This is the upper half of the body of a round floor-cleaning robot, 280 mm across, for indoor use; 100,000 are needed a year. In mm from the centre of the top face (x rearward, y left, z down), it meets the lower shell at z 41, with six 2.9 mm screws from below at (−105, ±47.5), (21, ±123) and (105.5, ±67.5), clamping at z 19.8; behind a sliding bumper its nose wall stays within R123.5, and two 6 mm return springs push on it at (−114.6, ±50), z 36.5. It takes a 4.3 mm lid of R80 about x 22, hinged at x 66, z 3.25; a lift-out bin (x −28.5 to 50.1, y ±54, down to z 50) with gasketed ports at x −15.15 and 42.65; a 16 mm button at x −88; a rocker switch (cut-out 13.5 × 8.5) and a charging socket in the right rear wall; and the fan's outlet at the tail. Inside, it keeps two bumper switches, whose upper faces lie at z 41.2, on their pegs at (−98.7, ±56.75) and (−98.7, ±63.25), and two side-brush motors, whose upper ends lie at (−85.2, ±64.9), z 4.6, in their cradles. Its nose wall also keeps four floor sensors in the lower shell: their boards, 20 mm long, lie flush with the joint at (−18.4, ±121.8) and (−119.9, ±28.3), the wall bears on both ends of each, and the leads pass through it between them.

So many openings in one skin call for a moulding. ABS with 2.2 mm walls and 1° of draft suits an indoor shell, and nearly everything is drawn along z. Only the side wall needs slides: one for the grille, one for switch and socket together, whose window jambs are splayed so that a single slide can leave.

The grille's 48 slots of 12 × 1.6 mm give 922 mm². The lid's recess leaves 0.4 mm along the curved edge, and a pocket 26 mm wide and 14 mm deep runs 7 mm under the lid's front edge for a finger. The bin's bay hangs below the joint, to z 51.9. One of its corners is R14 at the bin and the others R4.6, so the bin enters one way only, and a scoop on each side lets fingers reach it.

Six bosses with 2.3 mm pilots take the screws. A thin lip over 160° of the tail locates the joint, and pegs hold the springs.

The charging socket's board stands on two bosses, where the shoulder already slopes away. Started level at z 2.7, the rear one, at (80.8, −104.5), would stand 0.2 mm proud of the outer face. So both start at z 1.7 and are trimmed to the middle of the wall, as the ribs over the bumper's switches are.

CAD program (build123d, mm):

```python
"""Top shell."""

import math
from functools import cache
from build123d import *

BODY_R, NOSE_R = 140, 123.5  # side wall; front wall behind the bumper
WALL = 2.2
THIN = 1.6
DRAFT = 1
LEAST = 0.6
WALL_R, THIN_R = 1.1, 0.8  # inside corners, half a wall
SEAM = 41
SHOULDER = [(139.4, 7.5), (134, 2.6), (124, 0)]  # curve from side wall to top
GAP_AT = (4.2, 123.5)
GAP_ANGLE = 29
WELLS = [(x, s * y) for x, y in ((-105, 47.5), (21, 123), (105.5, 67.5)) for s in (1, -1)]
WELL_FLOOR = 22
LIP_ARC = 160  # locating lip of the top shell
BIG, SMALL = 2.9, 2.2  # thread-forming screws
PILOT = {BIG: 2.3, SMALL: 1.75}
BOSS = {BIG: 6, SMALL: 4.8}
MODULE = 0.5
PINION = 13
SECOND = 36
THIRD = 42
OUTPUT = 46
BOX_H = 14.7
SPRING_D = 6
BRUSH = (-67.5, 82.5)
DISH = [(14.5, 48), (22.5, 52.7), (26.6, 58.6)]  # bowl: edge of its floor, middle, rim
BRUSH_ANGLES = (-70, 215, 160)
COIL_Y = 50
COIL_Z = 36.5
COIL_X = (-126, -114.6)
COIL_PEG = (4.4, 4.5)
TRIP_AT = (-98.7, 60)
TRIP_WINDOW = (-110, -95, 58, 72.5)
CLIFF_ANGLES = (98.6, 166.7, 193.3, 261.4)
LID_X, LID_R, LID_REAR, LID_DEPTH, HINGE_BAY = 22, 80, 60, 4.3, 71
GRIP, GRIP_DEPTH = (16.5, 7, 13), 14  # finger pocket: ahead of the lid's edge, under it, half width
HINGE, KNUCKLE, LID_OPEN = (66, 3.25), (8, 40), 100  # x, z; inner and outer face
CLAMP_SCREW, CLAMP_Z = (72.5, 49), 8
MAGNET_X, MAGNET = -42, (6, 2)  # the pair holds 6 N; gaskets, bin and lid ask 2 N of it, and 3.5 N at the lid's edge opens it
BUTTON_X = -88
BUTTON_D = 16
BIN = (-28.5, 50.1, 54)
BIN_FLOOR = 50
BIN_FOOT, BIN_BASE, BIN_R, BIN_KEY = -22.6, 1.8, 4.6, 14  # front below the flap's shelf; floor and shelf; corners; the rear left corner
SCOOP, SCOOP_DEPTH = (13, 19), 30  # beside the bin: half length, reach; 16 mm stay clear for a finger
PORT = (8.5, 44)
PORT_R = 2
PORT_XS = (-15.15, 42.65)
GASKET_W = 3
SEAL_FACE = 52
FLAP_Z = 30
GRILLE_Z, GRILLE, GRILLE_PITCH, GRILLE_COUNT = 25, (12, 1.6), (14, 3.6), (8, 6)
ROCKER_ANGLE, ROCKER_Z, ROCKER_R = -46, 31.5, 139.4
CHARGE_ANGLE, CHARGE_WINDOW, CHARGE_Z = -57.5, (19, 12.5, 29), 22  # width, height, middle; board
CHARGE_SCREWS = [(130, -8.7), (131.5, 12)]
ROCKER = (15, 10.5)
ROCKER_CUT = (13.5, 8.5)
FLAT_L = 25


def polar(r, angle, about=(0, 0)):
    return about[0] + r * math.cos(math.radians(angle)), about[1] + r * math.sin(math.radians(angle))


def turned(point, angle):
    return polar(point[1], angle + 90, polar(point[0], angle))


def both(points):
    return [(x, s * y) for s in (-1, 1) for x, y in points]


def slope(angle):
    return math.tan(math.radians(angle))


def train(teeth, angles):
    """Centres of a gear train, from the output at the origin back to the motor."""
    centres = [(0, 0)]
    for z, angle in zip(teeth, angles):
        centres.append(polar(MODULE * (z + PINION) / 2, angle, centres[-1]))
    return centres


BRUSH_TEETH = (OUTPUT, THIRD, SECOND)
BRUSH_TRAIN = train(BRUSH_TEETH, BRUSH_ANGLES)
DRIVE_Z = DISH[0][1] - WALL
BIN_X = (BIN[0] + BIN[1]) / 2
BIN_STEP = FLAP_Z + BIN_BASE
SUB, CUT = Mode.SUBTRACT, Mode.INTERSECT


def belt(circles, inset=0):
    """The outline that runs anticlockwise round circles (x, y, r); a negative r makes a hollow bend."""
    circles = [(Vector(x, y), r - inset) for x, y, r in circles]
    runs = []
    for (a, ra), (b, rb) in zip(circles, circles[1:] + circles[:1]):
        side = math.degrees(math.atan2((b - a).Y, (b - a).X) - math.acos((ra - rb) / (b - a).length))
        runs.append((a + polar(ra, side), b + polar(rb, side), side))
    edges = []
    for (centre, r), (_, start, a0), (end, onward, a1) in zip(circles, runs[-1:] + runs, runs):
        sweep = (a1 - a0) % 360 if r > 0 else -((a0 - a1) % 360)
        edges += [Edge.make_three_point_arc(start, centre + polar(r, a0 + sweep / 2), end), Edge.make_line(end, onward)]
    return Face(Wire(edges))


def rect(x0, x1, y0, y1, r=0, inset=0):
    x0, x1, y0, y1, r = x0 + inset, x1 - inset, min(y0, y1) + inset, max(y0, y1) - inset, max(r - inset, 0.5) if r else 0
    if not r:
        return poly([(x0, y0), (x1, y0), (x1, y1), (x0, y1)])
    return belt([(x0 + r, y0 + r, r), (x1 - r, y0 + r, r), (x1 - r, y1 - r, r), (x0 + r, y1 - r, r)])


def slab(x0, x1, half, r=0, inset=0):
    return rect(x0, x1, -half, half, r, inset)


def poly(points):
    """A face through points; a pair of points in one place is an arc through the first to the second."""
    edges, here = [], points[0]
    for p in points[1:] + points[:1]:
        arc = isinstance(p[0], tuple)
        if p != here:
            edges.append(Edge.make_three_point_arc(here, *p) if arc else Edge.make_line(here, p))
        here = p[1] if arc else p
    face = Face(Wire(edges))
    return face if face.normal_at().Z > 0 else Face(Wire([e.reversed() for e in edges[::-1]]))


def around(sketch, angles):
    return [sketch.rotate(Axis.Z, a) for a in angles]


def at(sketch, points):
    return [sketch.translate((x, y, 0)) for x, y in points]


def pull(sketch, z0, z1, draft=DRAFT, mode=Mode.ADD, pair=False, r=0):
    """Extrudes sketches from z0 to z1, narrowing by the draft; pair: on the other side of the robot too; r rounds the edge at z1."""
    solids = []
    for face in sketch if isinstance(sketch, list) else [sketch]:
        way = (0, 0, abs(z1 - z0))
        solid = Solid.extrude_taper(face, way, draft) if draft else Solid.extrude(face, way)
        solid = solid.fillet(r, solid.faces().sort_by(Axis.Z)[-1].edges()) if r else solid
        solids.append((solid.mirror(Plane.XY) if z1 < z0 else solid).translate((0, 0, z0)))
    add(solids + [s.mirror(Plane.XZ) for s in solids if pair], mode=mode)


def posts(points, d, z0, z1, draft=LEAST, mode=Mode.ADD, r=0):
    """Round bosses, d across at z0, narrowing toward z1; r rounds the edge there."""
    high = abs(z1 - z0)
    planes = [Plane((x, y, z0), x_dir=(0.6, 0.8, 0), z_dir=(0, 0, z1 - z0)) for x, y in points]
    solids = [Solid.make_cone(d / 2, d / 2 - high * slope(draft), high, p) if draft else Solid.make_cylinder(d / 2, high, p) for p in planes]
    add([solid.fillet(r, level(solid, z1)) if r else solid for solid in solids], mode=mode)


def holes(points, d, z0, z1, draft=0, r=0):
    posts(points, d, z0, z1, draft, SUB, r)


def bores(points, d, mouth, floor, lead=0.3, draft=0, mode=SUB):
    """Holes with a lead-in chamfer at their mouth."""
    r, way = d / 2, math.copysign(1, floor - mouth)
    profile = [(0, mouth), (r + lead, mouth), (r, mouth + way * lead), (r - abs(floor - mouth) * slope(draft), floor), (0, floor)]
    add(at(Solid.revolve(Plane.XZ * poly(profile), 360, Axis.Z), points), mode=mode)


def pilots(points, screw_d, mouth, floor, mode=SUB):
    """Cored holes for thread-forming screws."""
    bores(points, PILOT[screw_d], mouth, floor, draft=LEAST, mode=mode)


def spin(profile, about=(0, 0), mode=Mode.ADD, start=0, arc=360):
    """Revolves a profile of (radius, z) about an upright axis."""
    face = (Plane.XZ * poly(profile)).rotate(Axis.Z, start)
    add(Solid.revolve(face, arc, Axis.Z).translate((*about, 0)), mode=mode)


def rods(starts, way, d, length, mode=Mode.ADD):
    add([Solid.make_cylinder(d / 2, length, Plane(p, z_dir=way)) for p in starts], mode=mode)


def outward(sketches, x0, x1, angle=0, mode=SUB):
    """Extrudes end views (y, z) from x0 to x1, turned about the middle of the robot."""
    add([Solid.extrude((Plane.YZ * s).translate((x0, 0, 0)), (x1 - x0, 0, 0)).rotate(Axis.Z, angle) for s in sketches], mode=mode)


def edges_where(shape, test):
    """The edges whose points all pass a test of (x, y, z)."""
    return shape.edges().filter_by(lambda edge: all(test(*edge.position_at(u)) for u in (0, 0.25, 0.5, 0.75, 1)))


def level(shape, height):
    return edges_where(shape, lambda x, y, z: abs(z - height) < 0.01)


def inside_corners(shape):
    """The sharp inside edges of a piece."""
    normals = {}
    for face in shape.faces():
        for edge in face.edges().filter_by(lambda edge: edge.length > 1):
            normals.setdefault(edge, []).append(face.normal_at(edge @ 0.5))
    return ShapeList(edge for edge, (a, *b) in normals.items() if b and a.get_angle(b[0]) > 50 and a.cross(b[0]).dot(edge % 0.5) < 0)


def tail_plan(inset):
    """All that lies behind the step of the side wall."""
    x = lambda y: GAP_AT[0] + (y - GAP_AT[1]) * slope(GAP_ANGLE) + inset / math.cos(math.radians(GAP_ANGLE))
    return poly([(x(112), -112), (x(150), -150), (160, -150), (160, 150), (x(150), 150), (x(112), 112)])


def port_plan(x, grow=0):
    return slab(x - PORT[0] / 2, x + PORT[0] / 2, PORT[1] / 2, PORT_R, -grow)


def shoulder(t):
    (r0, z0), (r1, z1), (r2, z2) = SHOULDER
    return [(r0 - t, z0 + 0.45 * t), ((r1 - 0.5 * t, z1 + 0.87 * t), (r2, z2 + t))]


def lid_plan(inset):
    r, x = LID_R - inset, LID_REAR - inset
    half = math.sqrt(r * r - (x - LID_X) ** 2)
    return poly([(x, -half), (x, half), ((LID_X - r, 0), (x, -half))])


@cache
def shell_form(t):
    """The top shell as a solid, t inside its outer face."""
    high, bay = SEAM + (t > 0), 0.8 * t
    with BuildPart() as form:
        spin([(0, high), (BODY_R - t, high), *shoulder(t), (0, t)], start=180)
        if t == WALL:  # inside the shoulder
            fillet(level(form, shoulder(t)[0][1]), WALL)
        pull(tail_plan(t), high, -1, mode=CUT)
        if t == WALL:  # behind the step of the side wall
            fillet(form.edges(Select.NEW).filter_by(lambda edge: abs(edge.center().Y) > 112 and edge.center().Z < SEAM), WALL_R)
        r, z = NOSE_R - 0.7 - t - WALL_R, t + WALL_R
        corner = [(r + WALL_R, z), (polar(WALL_R, -45, (r, z)), (r, t))] if t else [(NOSE_R - 0.7, 1), (NOSE_R - 1.7, 0)]  # round inside, chamfered outside
        spin([(0, high), (NOSE_R - t, high), *corner, (0, t)])
        pull(lid_plan(-0.4 - 0.9 * t), -1, LID_DEPTH + 0.9 * t, mode=SUB)
        pull(slab(LID_REAR - 5, LID_REAR + 1.3 + 0.9 * t, HINGE_BAY + 0.9 * t), -1, LID_DEPTH + 0.9 * t, mode=SUB)
        if not t:  # floor of the lid's recess; foot of the side wall's step
            fillet(level(form, LID_DEPTH), THIN_R)
            fillet(edges_where(form, lambda x, y, z: abs(x - GAP_AT[0]) < 0.5 and abs(y) > NOSE_R - 2), WALL_R)
        pull(slab(LID_X - LID_R - GRIP[0], LID_X - LID_R + GRIP[1], GRIP[2], 5, -0.9 * t), -1, GRIP_DEPTH + 0.9 * t, mode=SUB, r=WALL_R + 0.9 * t)  # a finger hooks under the lid's rim
        if t == WALL:  # where the lid's recess and the finger pocket leave the top
            fillet(edges_where(form, lambda x, y, z: abs(z - t) < 0.01 and math.hypot(x, y) < NOSE_R - 10), WALL_R)
        bay_room(bay, SUB)
        pull(scoop_plan(bay), LID_DEPTH, SCOOP_DEPTH + bay, mode=SUB, pair=True, r=THIN_R + bay)
        if t == WALL:  # where the bay and the scoops leave the lid's recess, and the scoops the bay
            mouth = edges_where(form, lambda x, y, z: abs(z - LID_DEPTH - 0.9 * t) < 0.01 and BIN[0] - 4 < x < BIN[1] + 4 and math.hypot(x - LID_X, y) < LID_R)
            scoops = edges_where(form, lambda x, y, z: abs(abs(y) - BIN[2] - 2.7) < 0.35 and abs(x - BIN_X) < SCOOP[0] + t)
            fillet(mouth + scoops, WALL_R)
    return form.part


def keyed_plan(front, inset):
    """Plan of the bin, its bay and its filter. One corner is rounder than the rest, so that each goes in one way only."""
    _, rear, half = BIN
    return belt([(front + BIN_R, half - BIN_R, BIN_R), (front + BIN_R, BIN_R - half, BIN_R), (rear - BIN_R, BIN_R - half, BIN_R), (rear - BIN_KEY, half - BIN_KEY, BIN_KEY)], inset)


def bay_room(grow, mode=Mode.ADD):
    for front, floor in ((BIN[0], BIN_STEP), (BIN_FOOT, BIN_FLOOR)):
        pull(keyed_plan(front, -0.4 - (BIN_FLOOR - LID_DEPTH) * slope(DRAFT) - grow), LID_DEPTH, floor + 0.3 + grow, mode=mode, r=THIN_R + grow)


def scoop_plan(grow):
    return rect(BIN_X - SCOOP[0], BIN_X + SCOOP[0], BIN[2] - 8, BIN[2] + SCOOP[1], 7, -grow)


def grille():
    (w, h), (py, pz), (ny, nz) = GRILLE, GRILLE_PITCH, GRILLE_COUNT
    return at(rect(-w / 2, w / 2, -h / 2, h / 2), [((i - (ny - 1) / 2) * py, GRILLE_Z + (k - (nz - 1) / 2) * pz) for i in range(ny) for k in range(nz)])


def lead_notches(mode):
    """Ways through the nose for the cliff sensors' leads."""
    pull(around(slab(NOSE_R - 4, NOSE_R + 1, 8), CLIFF_ANGLES), SEAM + 1, SEAM - 9, 3, mode)


def side_window(high, wide, z, floor, angle):
    # the front jamb is splayed, so that a slide draws out square to the side
    x, y = turned((floor, -wide / 2), angle)
    pull(poly([(x, y), (x, y - 8), turned((floor + 8, wide / 2), angle), turned((floor, wide / 2), angle)]), z - high / 2, z + high / 2, 0, SUB)


def charge_points(points):
    return [turned(p, CHARGE_ANGLE) for p in points]


hx, hz = HINGE
with BuildPart() as bay:
    bay_room(THIN)
    pull(slab(-200, 200, 200), 0, SEAM - 1, 0, SUB)
    bay_room(0, SUB)
    pull([port_plan(x, GASKET_W + 0.2) for x in PORT_XS], BIN_FLOOR - 1, SEAL_FACE + 1, 0, SUB)
    holes([(BIN_X, 0)], 6, BIN_FLOOR - 1, SEAL_FACE + 1)  # room for the bin's gate mark
with BuildPart() as keepers:  # ribs that keep the bumper's switches on their pegs
    pull(rect(TRIP_WINDOW[0], TRIP_AT[0], TRIP_AT[1] + 2.1, TRIP_AT[1] + 3.9), 0, SEAM, LEAST, pair=True)
    add(shell_form(WALL / 2), mode=CUT)
with BuildPart() as charge_bosses:  # for the charging socket's board; trimmed, as the shoulder slopes away under them
    posts(charge_points(CHARGE_SCREWS), BOSS[SMALL] + 0.2, WALL - 0.5, CHARGE_Z)
    add(shell_form(WALL / 2), mode=CUT)
with BuildPart() as shell:
    add(shell_form(0))
    add(shell_form(WALL), mode=SUB)
    add([bay.part, keepers.part, charge_bosses.part])
    # seats and pegs of the bumper's springs
    half = SPRING_D / 2 + 0.3
    pull(poly([(COIL_X[1], COIL_Y - half), polar(NOSE_R - 1, 157.5), polar(NOSE_R - 1, 154.2), (COIL_X[1], COIL_Y + half)]), SEAM, COIL_Z - half, LEAST, pair=True)
    rods([(COIL_X[1] + 0.5, s * COIL_Y, COIL_Z) for s in (1, -1)], (-1, 0, 0), COIL_PEG[0], COIL_PEG[1] + 0.5)
    spin([(BODY_R - 2, SEAM - 0.5), (BODY_R - 1.15, SEAM - 0.5), (BODY_R - 1.15, SEAM + 1.5), (BODY_R - 2, SEAM + 1.5)], start=-LIP_ARC / 2, arc=LIP_ARC)
    # bosses
    posts(WELLS, BOSS[BIG] + 0.4, WALL - 0.5, WELL_FLOOR - WALL)
    pilots(WELLS, BIG, WELL_FLOOR - WALL, WALL + 1)
    pilots(charge_points(CHARGE_SCREWS), SMALL, CHARGE_Z, CHARGE_Z - 10)
    posts(both([CLAMP_SCREW]), BOSS[SMALL], WALL - 0.5, CLAMP_Z)
    pilots(both([CLAMP_SCREW]), SMALL, CLAMP_Z, WALL - 0.2)
    cheeks = ((LID_REAR + 2.5, hx - 1.05), (hx + 1.05, hx + 2.45))  # of the pins' cradles; the front one takes the push on the open lid
    pull([rect(x0, x1, KNUCKLE[1] + 0.5, CLAMP_SCREW[1] + 5) for x0, x1 in cheeks], WALL - 0.5, hz + 1.9, 0, pair=True)
    pull(rect(LID_REAR - 2, hx + hz / slope(90 - LID_OPEN / 2), KNUCKLE[0] - 0.3, KNUCKLE[1] + 0.3), -1, 2 * hz + 1, 0, SUB, pair=True)
    posts([(MAGNET_X, 0)], MAGNET[0] + 3, LID_DEPTH + 1, LID_DEPTH + MAGNET[1] + 1.4)
    bores([(MAGNET_X, 0)], MAGNET[0] + 0.1, LID_DEPTH, LID_DEPTH + MAGNET[1])
    posts([(BUTTON_X, 0)], BUTTON_D + 4.4, WALL - 0.5, 5)
    bores([(BUTTON_X, 0)], BUTTON_D + 0.4, 5, -1, 0.8)
    motors = both([(BRUSH[0] + BRUSH_TRAIN[-1][0], BRUSH[1] + BRUSH_TRAIN[-1][1])])
    posts(motors, 4, WALL - 0.5, DRIVE_Z - BOX_H - FLAT_L - 1.9)  # keep the brush motors in their cradles
    corners = inside_corners(shell)
    upright = corners.filter_by(lambda edge: edge.bounding_box().size.Z > SEAM / 2 and abs(edge.center().Y) < TRIP_AT[1] + 3)  # inboard of the keepers
    pocket = edges_where(corners, lambda x, y, z: abs(x - LID_X + LID_R) < GRIP[1] + WALL and abs(y) < GRIP[2] + WALL and z > WALL)  # the finger pocket's root
    fillet(level(corners, WALL).filter_by(lambda edge: edge.is_closed) + upright + pocket, THIN_R)
    lead_notches(SUB)
    # openings in the side wall
    outward(grille(), 110, BODY_R + 1)
    w, h, z = CHARGE_WINDOW
    side_window(h, w - 1.5, z, BODY_R - WALL - 0.7, CHARGE_ANGLE)
    side_window(*ROCKER_CUT, ROCKER_Z, BODY_R - WALL - 0.4, ROCKER_ANGLE)
    side_window(ROCKER[0] + 0.4, ROCKER[1] + 0.4, ROCKER_Z, ROCKER_R, ROCKER_ANGLE)

result = shell.part
```
